On the flat roof of a bench cabinet stand its gas valves, sensors and mains electrics. This part covers them and lifts off for service. Sizes in mm; x from the roof's datum mark, y forward from its rear edge, heights from the roof.
- Flat roof: x −577 to 805, 449 deep.
- Seven posts, 74 high with M4 threads: x −525, 120, 760 at y 320; −525 at y 160; −220, 325, 760 at y 35.
- To stay reachable from behind: three gas fittings, 13 across, at x 455, 483, 511, height 21.5, their ends at y 10.5; pedal jack, 10 across, at x −40; fuse and mains inlet from x 67 to 156. Jack, fuse and inlet are centred at height 36, the inlet 31 high.
- Lets out the power supply's heat; must not feed a fire.
- 80 a year.

This is a large shallow box, 1367 × 402 mm, and thermoforming makes it in one piece over a simple former. Flame-retardant ABS suits a cover over mains parts. The sides lean in by 7 degrees so that it comes off the former, and the top edge is rounded to 8 mm. The 5 mm sheet thins to about 3.7 mm.

The trimmed rim is the least exact edge, so the hood bears on the seven posts through countersunk screws, and the rim stays 0.5 mm clear of the roof.

Leads must not be trapped when it lifts off. The openings for pedal and mains are therefore notches, 53 mm high and open at the rim, which pass over the connectors. The gas fittings end inside the rear wall, so they get 16 mm holes for their tubes, which are pulled out before the hood is lifted. Fourteen slots, 8 mm wide, in two groups along the rear let air through.

The model, in build123d:

```python
"""Hood. x is the roof's; y runs rearward, with the roof's rear edge at 640; z starts at the hood's rim, 0.5 above the roof."""

from math import cos, radians
from build123d import *

M4_FREE = 4.5
M4_SINK = 9
DEPTH = 640
POST_H = 74
SKIN, COVER_EDGE = 3.7, 8  # 5 mm sheet, thinned by forming
RIM_GAP = 0.5  # the hood bears on its posts, not on its trimmed rim
COVER_H = POST_H - RIM_GAP + SKIN
HOOD, HOOD_R, HOOD_DRAFT = (-564, 803, 235, 637), 20, 7
HOOD_POSTS = [(x, 320) for x in (-525, 120, 760)] + [(-525, 480)] + [(x, 605) for x in (-220, 325, 760)]
HOOD_NOTCHES, GAS_HOLE = [(-55, -25, 53), (55, 165, 53)], 16  # from, to, height: for the pedal and the mains
VENT_D, VENT_H, HOOD_VENTS = 8, 22, [x for x0 in (-350, 600) for x in range(x0, x0 + 140, 20)]
MANIFOLD_AT = (497, 588)
VALVE_X = (-42, -14, 14, 42)  # air, CO2, nitrogen; the fourth valve has no fitting at the rear
INLET_Z = 21.5
AFT = Rot(-90, 0, 0)
CUT = Mode.SUBTRACT


def span(x0, x1, y0, y1, radius=0, mode=Mode.ADD):
    with Locations(((x0 + x1) / 2, (y0 + y1) / 2)):
        if radius:
            RectangleRounded(x1 - x0, y1 - y0, radius, mode=mode)
        else:
            Rectangle(x1 - x0, y1 - y0, mode=mode)


def peg(d, z0, z1, at=((0, 0),), mode=Mode.ADD):
    with Locations(*[(x, y, (z0 + z1) / 2) for x, y in at]):
        Cylinder(d / 2, z1 - z0, mode=mode)


def cover_form(outline, draft, inset):
    """The drafted body of a thermoformed cover: its outside, or inset by the skin its inside."""
    with BuildPart() as form:
        with BuildSketch():
            add(outline)
            if inset:
                offset(amount=-inset / cos(radians(draft)))
        extrude(amount=COVER_H - inset, taper=draft)
        fillet(form.edges().group_by(Axis.Z)[-1], COVER_EDGE - inset)
    return form.part


def hood_form(inset):
    with BuildSketch() as outline:
        span(*HOOD, HOOD_R)
    return cover_form(outline.sketch, HOOD_DRAFT, inset)


HOOD_INLETS = [Pos(MANIFOLD_AT[0] + x, DEPTH, INLET_Z - RIM_GAP) * AFT for x in VALVE_X[:3]]

with BuildPart() as hood:
    add(hood_form(0))
    add(hood_form(SKIN), mode=CUT)
    with BuildSketch(Plane.XZ.offset(-DEPTH)):
        for x0, x1, height in HOOD_NOTCHES:
            span(x0, x1, 0, height)
        for x in HOOD_VENTS:
            span(x - VENT_D / 2, x + VENT_D / 2, 0, VENT_H)
    extrude(amount=20, mode=CUT)
    with Locations(*HOOD_INLETS):
        peg(GAS_HOLE, -20, 0, mode=CUT)
    with Locations(*[(*p, COVER_H) for p in HOOD_POSTS]):
        CounterSinkHole(M4_FREE / 2, M4_SINK / 2, counter_sink_angle=90)

result = hood.part
```
